- Top fitting of a 12 kV, 100 A fuse tube. It seats the fuse link, takes the cap and a load-break blade's yoke, and gives the stick a ring at least 25 mm clear on the +y side.
- Datum: centre of the tube's upper end. x runs down the tube, y away from the insulator.
- Tube: 27 mm outside, with a 4.2 mm hole in its wall at x = 13, 48° from z toward y.
- Link: 19 mm button seated at x = −20, 8 mm sheath.
- Cap: M22 × 1.5 internal thread, x −19.5 to −8.5.
- Yoke: flat on z = 17, with an M8 pivot stud at (31, −28) and a 5.2 mm locating hole at (31, 0). A spring tail also pushes there with 26 N.
- Closing stop: a fixed bar at y = −26, 18 mm wide, ending at x = 7.
- Loads: 400 N at the ring (a sudden 200 N), 366 N at the stop, 20 MPa gas in a 17.5 mm bore (assumed).
- Hinge at (319, −48).
- Outdoors. 20,000 a year.

Gas thrust sizes the joint to the tube: 20 × 241 mm² = 4.8 kN. The socket grips 38 mm of tube, so the epoxy sees 4,800/(π × 27 × 38) = 1.5 MPa. A radial pin through the wall keeps the ferrule in place in handling, but can't stand in for the epoxy against the gas: it reaches 2.5 mm into the tube's wall, and 4,800/(4 × 2.5) = 480 MPa is more than GRP bears. The epoxy must carry the thrust alone. The neck carries only the thrust on its own 14 mm bore, 20 × 154 = 3.1 kN, or 21 MPa at the thread relief, 19.6 mm outside. That bore passes the sheath and leaves a seat under the button.

Ring, lug and stop point in different directions, so the ferrule is investment cast in CuAl10 bronze. The thread, the socket, the pivot hole and the pin hole are then machined. The socket is bored to 27.2 mm because the epoxy has only 0.1 mm a side, and casting holds such a size to about ±0.2 mm. As drawn, the casting (machined = False) already has the socket at 27.2 mm, which leaves nothing to bore: it must be cast at 26.2 mm, for 0.5 mm of stock a side.

The ring is 30 mm inside, 290 mm from the hinge along the tube. A 4 mm web joins it to the body. At its narrowest, 11.9 mm, 400 N acting 8.9 mm off centre gives about 46 MPa.

A 6 mm wide bumper meets the fixed bar and ends the closing swing. The yoke's lug has a peg at (31, 0), which stops the yoke from turning and holds the spring's tail.

The part in CadQuery (millimetres):

```python
"""Upper ferrule. x = 0 is the shoulder below the neck, 7 mm above the tube's end, so x here is 7 mm more than in the brief."""

import math

import cadquery as cq

BOLT_Y = 65
TUBE_Y = 164
TUBE_D = 27
BOND = 0.1
SHOULDER_X = -113
FERRULE_D = 32
UPPER_L = 45
UPPER_FLOOR = 7
KEY_D, KEY_L, KEY_TILT, KEY_SINK, KEY_X = 4, 5, 48, 6, (-93, 187.5)  # radial spring pins key the ferrules to the tube's wall
NECK_D = 22
NECK_L = 13
NECK_BORE = 14
RELIEF_W = 3
RELIEF_D = 19.6
RING_AT, RING_D, RING_EYE, RING_T = (36, 50), 39, 30, 6
RING_WEB = [(4, 13), (5, 21, 4), (20, 25, 8), (23, 38), (33, 32.5), (33, 13)]
ROD_D = 8
STEM_Y = 69
PIVOT = (-75, 136)
PAD_Z = 17
PEG_D = 5
PEG_L = 10
PEG_Y = 28
PIVOT_HOLE = 8.4


def plate(corners, thickness):
    """A plate centred on XY from its corners, (x, y) or (x, y, radius)."""
    part = (
        cq.Workplane("XY")
        .workplane(offset=-thickness / 2)
        .polyline([c[:2] for c in corners])
        .close()
        .extrude(thickness)
    )
    for x, y, radius in [c for c in corners if len(c) > 2]:
        part = part.edges("|Z").edges(cq.selectors.NearestToPointSelector((x, y, 0))).fillet(radius)
    return part


def key_seat(x):
    """Where a ferrule's pin enters, Z pointing out."""
    tilt = math.radians(KEY_TILT)
    out = cq.Vector(0, math.sin(tilt), math.cos(tilt))
    return cq.Plane(origin=cq.Vector(x, 0, 0) + out * (FERRULE_D / 2), xDir=(1, 0, 0), normal=out)


LUG_AT = (PIVOT[0] - SHOULDER_X, PIVOT[1] - TUBE_Y)
machined = True

ferrule = (
    cq.Workplane("XY")
    .polyline([(-NECK_L, 0), (-NECK_L, NECK_D / 2 - 1), (1 - NECK_L, NECK_D / 2), (-RELIEF_W, NECK_D / 2), (-RELIEF_W, RELIEF_D / 2), (0, RELIEF_D / 2),
               (0, FERRULE_D / 2), (UPPER_L, FERRULE_D / 2), (UPPER_L, 0)])
    .close()
    .revolve(360, (0, 0, 0), (1, 0, 0))
    .faces(">X")
    .edges()
    .fillet(0.8)
)
ferrule = ferrule.union(plate(RING_WEB, 4))

# pull ring
ring = (
    cq.Workplane("XY", origin=(*RING_AT, -RING_T / 2))
    .circle(RING_D / 2)
    .circle(RING_EYE / 2)
    .extrude(RING_T)
    .edges("%CIRCLE")
    .fillet(2)
)
ferrule = ferrule.union(ring)

# lug and pad for the blade's yoke
lug = (
    cq.Workplane("XY", origin=(*LUG_AT, 0))
    .circle(10)
    .extrude(PAD_Z)
    .union(
        cq.Workplane("XY", origin=(*LUG_AT, 0))
        .center(0, (PEG_Y + 5) / 2)
        .rect(12, PEG_Y + 5)
        .extrude(PAD_Z)
    )
)
peg = cq.Workplane("XY", origin=(LUG_AT[0], LUG_AT[1] + PEG_Y, PAD_Z)).circle(PEG_D / 2).extrude(PEG_L)
ferrule = ferrule.union(lug).union(peg)

bumper = BOLT_Y + STEM_Y + ROD_D / 2 - TUBE_Y  # meets the fixed bar
ferrule = ferrule.union(plate([(6, bumper, 1), (12, bumper, 1), (15, -14), (4, -14)], 6))

ferrule = ferrule.cut(
    cq.Workplane("YZ", origin=(UPPER_FLOOR, 0, 0)).circle(TUBE_D / 2 + BOND).extrude(UPPER_L)
)
ferrule = ferrule.cut(cq.Workplane("YZ").circle(NECK_BORE / 2).extrude(100, both=True))
if machined:
    ferrule = ferrule.cut(
        cq.Workplane("XY", origin=(*LUG_AT, 0)).circle(PIVOT_HOLE / 2).extrude(100, both=True)
    )
    # a pin's countersunk hole through the wall
    ferrule = (
        ferrule.copyWorkplane(cq.Workplane(key_seat(KEY_X[0] - SHOULDER_X)))
        .pushPoints([(0, 0)])
        .cskHole(KEY_D, KEY_SINK, 90, depth=KEY_L)
    )

result = ferrule
```
